This part rides on two rail blocks on top of a beam and carries a filling machine's upright air cylinder, pulling or pushing with up to 175 N. From the carriage's middle on the beam's centre line, the blocks sit 68 mm to each side with M4 threads on 26 mm squares; a 10 mm thick, 200 mm wide front plate hangs below, its face 53 mm forward and its top edge tappable, except where a 48 mm wide slot in its middle, open at the top, leaves room for the cylinder's screws; the cylinder's axis is 68 mm forward, with a 30 mm collar, a 47 mm square body and M6 threads on a 32.5 mm square. A sensor box, 49 x 22 mm, lies 18 mm back with screws 40 mm apart front to rear; a cable chain's foot, 24 x 66 mm, lies 80 mm back and 13 mm to the left with screws 44 mm apart. Rubber buffers 12 mm across stop the carriage on the centre line, 100 mm either side. Wet room, forty a year.

Everything lies in one plane, so a single flat plate in stainless 304 carries it: 10 mm thick, laser-cut, then drilled and tapped.

The main body is 200 mm long, so its ends meet the buffers, and runs from the front plate's face to 20 mm behind the centre line. Only where something sits does it reach further. A 56 mm wide tongue carries the cylinder to 27 mm past its axis and, at the back, the sensor box. A 30 mm tongue carries the chain's foot.

Eight 4.5 mm holes fit the blocks. Four of 5.5 mm, 48 mm forward, lie over the middle of the front plate's edge. A 30.4 mm bore takes the collar. Box and chain get M4 threads in the plate, so no nuts are needed underneath.

The cylinder pulls only 15 mm beyond the front plate, so strength isn't the issue. At 10 mm the edge gives the 12 mm buffers nearly their whole face.

The part in build123d (millimetres):

```python
"""Top plate."""

from build123d import *

X, Y, Z = Vector(1, 0, 0), Vector(0, 1, 0), Vector(0, 0, 1)
SIDES = (-1, 1)
CLEAR = {4: 4.5, 5: 5.5, 6: 6.6, 8: 9}  # clearance holes
SLIM = 40
RAIL_SEAT = 1
BLOCK_H = 24
BLOCK_HOLES = 26
HEAD_X = -795
CARRIAGE_W, CARRIAGE_T, BLOCK_X = 200, 10, 68
DIVE_Y = -68
CYL_HOLES = 32.5
CYL_COLLAR = 30
CHAIN_Y = 80
CHAIN_W = 66
CHAIN_PITCH = 33
CHAIN_BRACKET = 36
CHAIN_LINKS = (7, 6)
CHAIN_BEND_X, CHAIN_LEAD = -586, 12
CHAIN_ENDS = [CHAIN_BEND_X + lead - CHAIN_BRACKET - links * CHAIN_PITCH for lead, links in zip((CHAIN_LEAD, 0), CHAIN_LINKS)]  # fixed, moving
CARRIAGE_BACK = RAIL_SEAT - SLIM / 2 - BLOCK_H
CARRIAGE_FACE = CARRIAGE_BACK - CARRIAGE_T
TOP_SCREW_XS = [s * BLOCK_X + k * BLOCK_HOLES / 2 for s in SIDES for k in SIDES]


def at(origin, z=Z, x=None):
    """A place whose z points along z."""
    z = Vector(z)
    return Plane(origin, x_dir=x or (X if abs(z.X) < 0.5 else Y), z_dir=z).location


def grid(a, b):
    """The corners of a rectangle about the origin; two points if a side is 0."""
    return sorted({(s * a / 2, k * b / 2) for s in SIDES for k in SIDES})


def rod(d, length, *starts, along=Z, mode=Mode.ADD):
    """Adds a cylinder at each start to the part that is being built."""
    with Locations(*[at(p, along) for p in starts]):
        Cylinder(d / 2, length, align=(Align.CENTER, Align.CENTER, Align.MIN), mode=mode)


def hole(d, depth, *starts, along=Z):
    rod(d, depth, *starts, along=along, mode=Mode.SUBTRACT)


CHAIN_SCREWS = grid(0, 44)
CHAIN_FOOT = 12  # from the chain's end to its screws
BLOCK_SCREWS = [(s * BLOCK_X + x, y) for s in SIDES for x, y in grid(BLOCK_HOLES, BLOCK_HOLES)]
SENSOR_BOX_Y, SENSOR_BOX_SCREWS = 18, 40
CHAIN_TONGUE = CHAIN_ENDS[1] + CHAIN_FOOT - HEAD_X

with BuildPart() as part:
    with BuildSketch() as outline:
        with Locations((0, CARRIAGE_FACE)):
            Rectangle(CARRIAGE_W, SLIM / 2 - CARRIAGE_FACE, align=(Align.CENTER, Align.MIN))
        with Locations((0, DIVE_Y - 27)):  # tongues for the cylinder and the sensor box
            Rectangle(56, CHAIN_Y - CHAIN_W / 2 - 2 - DIVE_Y + 27, align=(Align.CENTER, Align.MIN))
        with Locations((CHAIN_TONGUE, SLIM / 2)):  # and for the chain, whose bend comes up to its edge
            Rectangle(56 + 2 * CHAIN_TONGUE, CHAIN_Y + (CHAIN_W - SLIM) / 2, align=(Align.CENTER, Align.MIN))
        fillet(outline.vertices(), 4)
    extrude(amount=CARRIAGE_T)
    hole(CLEAR[4], CARRIAGE_T, *BLOCK_SCREWS)
    hole(CLEAR[5], CARRIAGE_T, *[(x, CARRIAGE_FACE + CARRIAGE_T / 2) for x in TOP_SCREW_XS])
    hole(CYL_COLLAR + 0.4, CARRIAGE_T, (0, DIVE_Y))
    hole(CLEAR[6], CARRIAGE_T, *[(x, DIVE_Y + y) for x, y in grid(CYL_HOLES, CYL_HOLES)])
    hole(4, CARRIAGE_T, *[(CHAIN_TONGUE, CHAIN_Y + y) for _, y in CHAIN_SCREWS], *[(0, SENSOR_BOX_Y + y) for _, y in grid(0, SENSOR_BOX_SCREWS)])

result = part.part
```
